A servo motor turns a wafer robot's column through a toothed belt. It hangs under the carriage deck, shaft up, and needs a mount. Datum: motor axis and the deck's underside; x points away from the driven pulley.

- Deck: four M5 screws come down at (±12, ±29.5) and reach 12 mm below it. The deck's slots give the belt adjustment.
- Motor: 40 mm square flange, 30 mm pilot 2.5 mm high, two M4 screws on a 46 mm circle at 45°, shaft 25 mm long.
- Pulley: 41 mm across its flanges. The belt's middle runs 8 mm below the deck. The pulley reaches 7 mm above that and 14 mm below.
- The belt leaves toward -x and is 44.3 mm wide overall at x = -21. It must go on before the mount is fitted.
- Peak belt pull is 50 N.
- Footprint: 43 mm along x, 73 mm across.
- Yearly need: 200.

The mount must hold the motor square to the deck and leave the pulley open to its belt. A U-shaped block does both, milled from 6061: the channel and pilot from above, then the motor's face.

The height follows from the pulley: 1 mm under the deck, 21 mm of pulley, 2 mm below it and a 6 mm floor make 30 mm. The channel is 48 mm wide, so the pulley has 3.5 mm on each side and the belt nearly 2 mm where it leaves. It is open above, so the belt is laid round the pulley on the bench.

The two walls are 11 mm thick and take the deck's M5 screws in threads 14 mm deep. The floor is bored 30.02 mm for the motor's pilot and tapped through for its M4 screws. At 42 × 70 mm with 5 mm corners, the block stays inside its footprint. A 50 N pull is small for these walls.

CAD program (build123d, mm):

```python
"""Turn motor mount. z = 0 on the motor's face; the deck's underside is at z = 30."""

import math
from collections import namedtuple
from build123d import *

Z = Vector(0, 0, 1)
HANGING = (Align.CENTER, Align.CENTER, Align.MAX)
CUT = Mode.SUBTRACT


def polar(r, angle, centre=(0, 0)):
    return (centre[0] + r * math.cos(math.radians(angle)), centre[1] + r * math.sin(math.radians(angle)))


def ring_of(count, d, first=0, centre=(0, 0)):
    return [polar(d / 2, first + 360 * k / count, centre) for k in range(count)]


def four(x, y, centre=(0, 0)):
    return [(centre[0] + i * x, centre[1] + j * y) for i in (1, -1) for j in (1, -1)]


Thread = namedtuple("Thread", "pitch drill clear head key counterbore")
METRIC = {2.5: Thread(0.45, 2.05, 2.9, 4.5, 2, 5), 3: Thread(0.5, 2.5, 3.4, 5.5, 2.5, 6), 4: Thread(0.7, 3.3, 4.5, 7, 3, 8),
          5: Thread(0.8, 4.2, 5.5, 8.5, 4, 10), 6: Thread(1, 5, 6.6, 10, 5, 11), 8: Thread(1.25, 6.8, 9, 13, 6, 15)}
SLIP = 0.02
LEAD_IN = 0.5
Servo = namedtuple("Servo", "width length flange pilot pilot_h shaft shaft_l holes screw keyed")
TURN_SERVO = Servo(40, 68, 5, 30, 2.5, 8, 25, ring_of(2, 46, 45), 4, True)
MOUNT_L = 42
MOUNT_W = 70
MOUNT_H = 30
MOUNT_FLOOR = 6
MOUNT_ROOM = 48
MOUNT_HOLES = four(12, 29.5)


def facing(normal, points):
    return [Plane(origin=p, z_dir=normal).location for p in points]


def above(z, points):
    return facing(Z, [(x, y, z) for x, y in points])


def below(z, points):
    return facing(-Z, [(x, y, z) for x, y in points])


def drilled(places, d, depth):
    with Locations(*places):
        Cylinder(d / 2, depth, align=HANGING, mode=CUT)


def tapped(places, m, depth, through=False):
    drilled(places, m, depth)
    if not through:
        drilled(places, METRIC[m].drill, depth + 2 * METRIC[m].pitch)


def bored(places, d, depth):
    """A seat with a lead-in."""
    drilled(places, d, depth)
    with Locations(*places):
        Cone(d / 2, d / 2 + LEAD_IN, LEAD_IN, align=HANGING, mode=CUT)


def block(x, y, z, mode=Mode.ADD):
    with Locations((x[0], y[0], z[0])):
        Box(x[1] - x[0], y[1] - y[0], z[1] - z[0], align=Align.MIN, mode=mode)


with BuildPart() as mount:
    with BuildSketch():
        RectangleRounded(MOUNT_L, MOUNT_W, 5)
    extrude(amount=MOUNT_H)
    block((-MOUNT_L, MOUNT_L), (-MOUNT_ROOM / 2, MOUNT_ROOM / 2), (MOUNT_FLOOR, MOUNT_H), CUT)
    bored(below(0, [(0, 0)]), TURN_SERVO.pilot + SLIP, MOUNT_FLOOR)
    tapped(below(0, TURN_SERVO.holes), 4, MOUNT_FLOOR, through=True)
    tapped(above(MOUNT_H, MOUNT_HOLES), 5, 14)

result = mount.part
```
